A track-mounted camera dolly pulls itself along by pinching a straight rail between two urethane rollers. Design one length of that rail.
- Length 1,500 mm; 30 a year.
- The rollers close on flanks 25 mm apart. Their tyres are 18 mm wide and touch from 20 to 38 mm above the sleepers, with a 1 mm chamfer at each edge.
- Each roller presses with 1,100 N. The driven one pulls along the rail with up to 700 N, at 3 m/s.
- Four sleepers carry the rail, 69, 523, 977 and 1,431 mm from one end. An M6 screw comes up through each, on the rail's centre line.
- A tongue 19.6 mm wide and 28 mm high, centred 20 mm above the sleepers, enters each joined end by 28 mm.
- Used outdoors, carried by hand, laid and lifted often.

The rail needs two flat, parallel flanks, a hollow end for the tongue and a thread over each sleeper. Stock steel box tube of 25 x 40 x 2.5 mm gives the first two without machining. Its inside is nominally 20 mm wide, which leaves the tongue 0.2 mm a side. But stock walls may be 10% too thick, which takes 0.25 mm a side, and a weld bead inside a flank can take more. So each sawn end is tried with a gauge 19.8 mm wide and 28 mm high, and filed out inside until the gauge enters by 30 mm. The flat of each flank is drawn up to 37.5 mm, with corners of 2.5 mm radius. Common stock is rounder, 4 to 6 mm, so its flat ends 34 to 36 mm up, and the top 1 to 3 mm of the 16 mm tread runs over the corner. The full tread then does not bear on the flat: at worst 13 mm carry the load, at about a quarter more pressure.

Steel stands grit that the rollers press into it, and a length still weighs only 3.5 kg. If 60 mm of wall shares the 1,100 N over a 35 mm span, it bends to about 80 MPa, a third of yield.

A wall of 2.5 mm holds only two and a half turns of M6. So the floor has four 9 mm holes, countersunk to 11 mm, for blind rivet nuts whose heads then lie flush on the sleepers. The tube is sawn, drilled in a jig and zinc plated. Sharp sawn ends can cut hands and nick the tyres at the joints, so their edges are broken by 0.3 mm, inside and out, before plating. Where two lengths meet, that leaves a groove only 0.6 mm wide under the tyres.

The part in CadQuery (millimetres):

```python
"""Third rail."""

import cadquery as cq

SECTION = 1500
SLEEPER_INSET, SLEEPER_PITCH = 69, 454
SLEEPER_YS = [SLEEPER_INSET + k * SLEEPER_PITCH for k in range(4)]
THIRD_W = 25
THIRD_H = 40
THIRD_WALL = 2.5
RIVET_NUT_D = 9
RIVET_NUT_HEAD = 11
EDGE_BREAK = 0.3  # on the sawn ends, inside and out, before plating


def box_tube(w, h, wall, length, plane):
    """Stock tube, centred on the plane's origin, along its normal."""
    section = (
        cq.Sketch()
        .rect(w, h)
        .vertices()
        .fillet(wall)
        .reset()
        .rect(w - 2 * wall, h - 2 * wall, mode="s")
    )
    return cq.Workplane(plane).placeSketch(section).extrude(length)


rail = (
    box_tube(THIRD_W, THIRD_H, THIRD_WALL, SECTION, cq.Plane.named("XZ", (0, SECTION, THIRD_H / 2)))
    .faces("|Y")
    .edges()
    .chamfer(EDGE_BREAK)
)
rail = (
    rail.copyWorkplane(cq.Workplane("YX"))
    .pushPoints([(y, 0) for y in SLEEPER_YS])
    .cskHole(RIVET_NUT_D, RIVET_NUT_HEAD, 90, depth=THIRD_WALL)
)

result = rail
```
